- Visible cover between a brace's shank link and the ring that crowns its knee housing.
- Datum: the link's flat deck, centred on the knee axis.
- The ring's lower edge lies 6.7 mm above the deck. Its outline is three-cornered with bulging sides: 56 mm from the axis at the corners, 44.7 at the sides. One corner points down the shank.
- Three ring feet, 6 mm across, pass down to the deck at a radius of 47 mm, in line with the corners.
- A spring chamber 62.4 mm across must stay open in the middle.
- Four bosses, 8 mm across and 3 mm high, stand on the deck at a radius of 35.5 mm.
- Held between ring and deck; takes knocks from furniture, and cleaning wipes.
- 1,000 a year.

The ring and the deck trap this cover, so it needs no screws of its own. I mould it in PC-ABS, which takes knocks and shows a clean white surface.

It follows the ring's three-cornered outline a little larger: 58 mm at the corners and 46.5 at the sides. After 1.5° of draft and a 1.5 mm rounded edge, the flat top still reaches 56.3 and 44.8 mm, just enough to seat the whole ring.

The wall is 2 mm. Under a 6.7 mm height that leaves 4.7 mm inside, so the 3 mm bosses clear by 1.7. The centre opening is 65.4 mm, 1.5 mm clear of the spring chamber all round. Three 6.6 mm holes let the ring's feet through to the deck and also stop the shell turning.

CAD program (FreeCAD, mm):

```python
"""Knee shell. The knee axis is Z, the link's deck lies at z = 24.3, and -Y points down the shank."""

import FreeCAD as App
import Part
from FreeCAD import Vector
import math

COVER_WALL = 2
DRAFT = 1.5
PILOT_BOSS = 6
KNEE_CORNER = 270
DECK_Z = 24.3
COVER_TOP = 31
KNEE_SHELL = (58, 46.5)
RING_SCREW_R = 47
SPRING_ROOM = 62.4


def polar(radius, degrees, z=0):
    return Vector(radius * math.cos(math.radians(degrees)), radius * math.sin(math.radians(degrees)), z)


def tan(degrees):
    return math.tan(math.radians(degrees))


def trigon(tip, side, first, z=0, inset=0):
    """A three-cornered outline with bulging sides; first is the direction of one corner."""
    corner = 0.35 * tip
    near, rise = tip - corner, side - corner
    far = (near**2 - rise**2) / (2 * rise - near)
    half = math.degrees(math.asin(far * math.sin(math.radians(120)) / (far + rise)))
    up = Vector(0, 0, 1)
    edges = []
    for k in range(3):
        turn = first + 120 * k
        edges.append(Part.makeCircle(corner - inset, polar(near, turn, z), up, turn - half, turn + half))
        edges.append(Part.makeCircle(far + side - inset, polar(-far, turn + 60, z), up, turn + half, turn + 120 - half))
    return Part.Wire(edges)


def pad(corners, root, tip, draft=DRAFT, edge=0, inset=0):
    """A drafted body that narrows from its outline at z = root to z = tip, where its edge is rounded."""
    lower = trigon(*corners, root, inset)
    upper = trigon(*corners, tip, inset + (tip - root) * tan(draft))
    part = Part.makeLoft([lower, upper], True, True)
    if edge > 0:
        part = part.makeFillet(edge, [e for e in part.Edges if e.CenterOfMass.z > tip - 0.01])
    return part


def skin(corners, rim, top, edge, wall=0, draft=DRAFT):
    """A shell's outer body; with a wall, the room inside it, which runs 1 past the rim."""
    past = 1 if wall else 0
    return pad(corners, rim - past, top - wall, draft, edge - wall, wall / math.cos(math.radians(draft)) - past * tan(draft))


def bores(spots, d, z0, z1):
    return [Part.makeCylinder(d / 2, z1 - z0, Vector(spot.x, spot.y, z0)) for spot in spots]


def ring_spots(corner):
    return [polar(RING_SCREW_R, corner + 120 * k) for k in range(3)]


def housing_holes(corner):
    """In a cover's top: room for the spring and the ring's bosses."""
    return [*bores([Vector(0, 0, 0)], SPRING_ROOM + 3, DECK_Z, COVER_TOP), *bores(ring_spots(corner), PILOT_BOSS + 0.6, DECK_Z, COVER_TOP)]


def knee_body(wall=0):
    return skin((*KNEE_SHELL, KNEE_CORNER), DECK_Z, COVER_TOP, 1.5, wall)


def make_knee_shell():
    shell = knee_body().cut(knee_body(COVER_WALL))
    for hole in housing_holes(KNEE_CORNER):
        shell = shell.cut(hole)
    return shell.removeSplitter()


result = make_knee_shell()
Part.show(result)
```
